Under the sloping panel of a bench instrument, this part holds a 62 g display module up behind its window. Measured from the housing's front middle at bench height, the panel rises 19 degrees to the rear from the line y 158, z 131; the module's board, 100 x 60 mm with M3 holes on 93 x 53 mm, has its rear face 11.6 mm below the panel's surface, centred at x 48.3 and 56 mm up the slope, and a plug 33 x 9 mm stands 9 mm out behind it, 12 mm above its centre. Four housing bosses for M3 screws end in level faces at x 0.3 and 96.3, the front pair at y 167, z 121 and the rear pair at y 263, z 145.5. The place is dry, and 1,500 are made yearly.

The bosses end level while the display slopes, so the part needs three faces: a level tab at each end and a 19 degree web between them. Two bends in one strip of 2 mm galvanised steel give that, and laser cutting needs no tool of its own at this volume.

The web's upper face lies 6 mm behind the board. Standoffs 8 mm long, pressed through the 2 mm sheet into 4.2 mm holes, make up that distance. The plug is 9 mm deep and would hit the web, so a 76 x 44 mm opening lets it and its cable through.

The strip is 110 mm wide, enough to surround bosses 96 mm apart. Their screw holes are 3.6 mm, which gives the module a little play to be set square to its window.

The model, in FreeCAD:

```python
"""Display bracket."""

import FreeCAD as App
import Part
from FreeCAD import Vector
from math import radians, sin, tan

SLOPE, SLOPE_Y, SLOPE_Z = 19, 158, 131
PANEL = App.Placement(Vector(0, SLOPE_Y, SLOPE_Z), App.Rotation(Vector(1, 0, 0), SLOPE))
KEYPAD_SINK = 0.6
WINDOW_AT = (48.3, 56)
KEY_BOARD_T = 0.8
KEY_SPACER_T = 1.5
OVERLAY_T = 0.3
RECESS = KEYPAD_SINK + OVERLAY_T + KEY_SPACER_T + KEY_BOARD_T
LCD_BOARD, LCD_BEZEL, LCD_HOLES = (100, 60, 1.6), (90, 40, 6), (93, 53)  # 192 x 64 module
LCD_DEPTH = RECESS + 0.8 + LCD_BEZEL[2]  # of its board under the panel
DISPLAY_TABS = [(167, 121), (263, 145.5)]  # y, z
DISPLAY_BOSSES = [(WINDOW_AT[0] + s * 48, y, z) for s in (-1, 1) for y, z in DISPLAY_TABS]
CLEAR = {2.5: 2.9, 3: 3.4, 4: 4.5, 5: 5.5}
STANDOFF_D = 4.2
STANDOFF_L = 8
SHEET = 2
BEND_R = 2
XY = App.Placement()
YZ = App.Placement(Vector(0, 0, 0), App.Rotation(Vector(0, 1, 0), Vector(0, 0, 1), Vector(1, 0, 0), "XYZ"))


def rounded(corners):
    """A polygon from (u, v) or (u, v, corner radius)."""
    points = [Vector(c[0], c[1], 0) for c in corners]
    bends = []
    for i, corner in enumerate(corners):
        p = points[i]
        if len(corner) == 2:
            bends.append((p, None, p))
            continue
        r = corner[2]
        a = (points[i - 1] - p).normalize()
        b = (points[(i + 1) % len(points)] - p).normalize()
        half = a.getAngle(b) / 2
        middle = p + (a + b).normalize() * (r / sin(half) - r)
        bends.append((p + a * (r / tan(half)), middle, p + b * (r / tan(half))))
    edges = []
    for i, (start, middle, end) in enumerate(bends):
        edges.append(Part.LineSegment(bends[i - 1][2], start).toShape())
        if middle is not None:
            edges.append(Part.Arc(start, middle, end).toShape())
    return Part.Face(Part.Wire(edges))


def span(u0, u1, v0, v1, r):
    """A rectangle between two u and two v."""
    return rounded([(u, v, r) for u, v in ((u0, v0), (u1, v0), (u1, v1), (u0, v1))])


def pad(face, plane, start, end):
    """Extrudes a face, sketched on a plane, between two heights over that plane."""
    solid = face.extrude(Vector(0, 0, end - start))
    solid.translate(Vector(0, 0, start))
    return solid.transformed(plane.toMatrix())


def grid(centre, size):
    return [(centre[0] + i * size[0] / 2, centre[1] + j * size[1] / 2) for i in (-1, 1) for j in (-1, 1)]


def centred(centre, size, r):
    (u, v), (a, b) = centre, (size[0] / 2, size[1] / 2)
    return span(u - a, u + a, v - b, v + b, r)


def strip(path, t=SHEET, r=BEND_R):
    """The section of a bent sheet: path is one face, and the metal lies to its left."""
    ways = [(Vector(*b, 0) - Vector(*a, 0)).normalize() for a, b in zip(path, path[1:])]
    near, far = [], []
    for point, a, b in zip(path, [ways[0], *ways], [*ways, ways[-1]]):
        shift = Vector(-a.y - b.y, a.x + b.x, 0) * (t / (1 + a.dot(b)))
        radii = [(), ()] if a is b else [(r + t,), (r,)] if a.cross(b).z > 0 else [(r,), (r + t,)]
        near.append((*point, *radii[0]))
        far.append((point[0] + shift.x, point[1] + shift.y, *radii[1]))
    return rounded(near + far[::-1])


def pair(middle, gap):
    return middle - gap / 2, middle + gap / 2


# the bracket's upper face
DISPLAY_SEAT = PANEL * App.Placement(Vector(0, 0, -LCD_DEPTH - LCD_BOARD[2] - STANDOFF_L + SHEET), App.Rotation())

(front, low), (back, high) = DISPLAY_TABS
knee = [DISPLAY_SEAT.Base.y + (z - DISPLAY_SEAT.Base.z) / tan(radians(SLOPE)) for z in (low, high)]

bracket = pad(strip([(back + 7, high), (knee[1], high), (knee[0], low), (front - 7, low)]), YZ, -50, 150)
bracket = bracket.common(pad(span(*pair(WINDOW_AT[0], 110), front - 6.5, back + 6.5, 3), XY, 100, 160))

cuts = [pad(centred(WINDOW_AT, (76, 44), 4), DISPLAY_SEAT, -3, 1)]
for u, v in grid(WINDOW_AT, LCD_HOLES):
    hole = Part.makeCylinder(STANDOFF_D / 2, 4, Vector(u, v, -3))
    cuts.append(hole.transformed(DISPLAY_SEAT.toMatrix()))
for x, y, z in DISPLAY_BOSSES:
    cuts.append(Part.makeCylinder((CLEAR[3] + 0.2) / 2, 4, Vector(x, y, z - 3)))
bracket = bracket.cut(cuts)

result = bracket
Part.show(result)
```
